We need a cap for the spring mechanism on top of a 250 A hand-operated switch, 30,000 a year. It sits in cabinet air at 40 °C and sees no arc. Datum: the cover's top face, z = 0, with y = 0 at the middle of its 110 mm length.

- Frame: a 68 x 99.5 x 2 mm plate on the cover. Rivet heads reach z = 28.5, moving parts y = -51.
- Four 3.5 x 13 mm screws at (±27, ±44.5) go through cap and plate and need 8 mm in the cover.
- Shaft: 14 mm, at (0, 22)
- Handle: underside at z = 36.5, turning 90°. An 8 mm ball, pressed with 36 N at 13 mm radius, rests toward +x at on and +y at off.
- Padlock pin: 6 mm, end chamfered 0.5 mm, at 25 mm radius. It may enter only at off, toward +x, within 6°. A forced handle loads it with 30 N m / 25 mm = 1,200 N.
- Auxiliary switch: access through the -x wall at y = 0, 8 x 16 mm
- Labels 69 mm wide go on top.

With no arc to face, the cap can be a thin thermoplastic: PBT-GF30 V0, injection moulded with 2.5 mm walls and cored from below.

The screws sit in deep wells, reached from above and then hidden by the labels. Each well has a 3 mm floor, so with the 2 mm plate a 13 mm screw keeps 8 mm for the cover. The wells press on the frame plate while the rim stays 0.2 mm clear of the cover. Otherwise the rim could take the clamping force and leave the frame loose.

The lock groove is 10 mm wide. The pin's chamfered end measures 5 mm, which leaves 2.5 mm each side, or 5.7° at 25 mm radius. The groove is 4 mm deep; with the wall below it, it reaches down to z = 29, only 0.5 mm above the rivet heads. Its hold against 1,200 N is to be tested.

Two conical seats, 7 mm across, catch the ball at on and off. The wall follows groove and seats underneath, so no thick spots form.

The model, in CadQuery:

```python
"""Housing."""

import math

import cadquery as cq

DRAFT, FINE_DRAFT = 1, 0.5
SIDES = (-1, 1)
WIDTH = 110
AXIS = (-25, 22)
PLATE_T = 2
FRAME_SCREWS = [(i * 27, j * 44.5) for i in SIDES for j in SIDES]  # about the middle of the housing
WELL_D = 7.6
WELL_FLOOR = 3
SHAFT_D = 14
HOUSING, HOUSING_H, HOUSING_LOW, STEP_Y, WALL = (75, 109.5), 35.5, 33, -22, 2.5
LOCK_GROOVE, LOCK_DEPTH, AUX_OPENING = 10, 4, (8, 16)
RIM_GAP = 0.2  # the housing bears on the frame, not on its rim
DETENT_R, DETENT_MOUTH, DETENT_DEPTH, DETENT_CONE = 13, 7, 2.1, 50  # seats for the handle's ball at on and off
LOCK_R = 25


def pad(size, z0, z1, at=(0, 0), r=1.5, taper=DRAFT):
    """An oblong pad or pocket: full size at z0, drafted toward z1."""
    plan = cq.Sketch().rect(*size).vertices().fillet(r)
    return cq.Workplane("XY", origin=(*at, z0)).placeSketch(plan).extrude(z1 - z0, taper=taper)


def round_pad(d, z0, z1, at, taper):
    """Round pads or pockets: full size at z0, drafted toward z1."""
    height = abs(z1 - z0)
    end_r = d / 2 - height * math.tan(math.radians(taper))
    cone = cq.Solid.makeCone(d / 2, end_r, height, cq.Vector(0, 0, z0), cq.Vector(0, 0, z1 - z0))
    return cq.Workplane("XY").pushPoints(at).eachpoint(lambda loc: cone.moved(loc), combine=True)


def hole(d, z0, z1, at):
    return cq.Workplane("XY", origin=(0, 0, z0)).pushPoints(at).circle(d / 2).extrude(z1 - z0)


def housing_box(inset):
    """The housing's stepped outside or, inset by a wall, its room."""
    step = (
        cq.Workplane("YZ")
        .polyline([
            (-WIDTH, HOUSING_LOW - inset),
            (STEP_Y - 3 + inset / 2, HOUSING_LOW - inset),
            (STEP_Y + inset / 2, HOUSING_H - inset),
            (-WIDTH, HOUSING_H),
        ])
        .close()
        .extrude(WIDTH, both=True)
    )
    box = pad(tuple(s - 2 * inset for s in HOUSING), RIM_GAP, HOUSING_H - inset, r=1.5).cut(step)
    box = box.edges().filter(lambda e: e.BoundingBox().zmin > 1).fillet(0.8)
    groove = pad(
        (30, LOCK_GROOVE + 2 * inset),
        HOUSING_H,
        HOUSING_H - LOCK_DEPTH - inset,
        (LOCK_R + 10 - inset, AXIS[1]),
        taper=5,
    )
    seats = [(DETENT_R, AXIS[1]), (0, AXIS[1] + DETENT_R)]
    detents = round_pad(
        DETENT_MOUTH + 3 * inset, HOUSING_H, HOUSING_H - DETENT_DEPTH - inset, seats, DETENT_CONE
    )
    return box.cut(groove).cut(detents)


housing = housing_box(0).cut(housing_box(WALL))
for j, top in zip(SIDES, (HOUSING_LOW, HOUSING_H)):  # screw wells
    places = [(x, y) for x, y in FRAME_SCREWS if y * j > 0]
    housing = housing.union(round_pad(WELL_D + 4, top - 1, PLATE_T, places, FINE_DRAFT))
    housing = housing.cut(round_pad(WELL_D, top, PLATE_T + WELL_FLOOR, places, FINE_DRAFT))

aux_opening = pad((10, AUX_OPENING[0]), 0, AUX_OPENING[1], (-HOUSING[0] / 2, 0))
housing = (
    housing
    .cut(hole(4, PLATE_T, PLATE_T + WELL_FLOOR, FRAME_SCREWS))
    .cut(hole(SHAFT_D + 0.6, HOUSING_H, HOUSING_H - WALL, [(0, AXIS[1])]))
    .cut(pad((18, 8), HOUSING_H, HOUSING_H - 0.8, (0, STEP_Y + 0.5), r=0.5))
    .cut(aux_opening)
)

result = housing
```
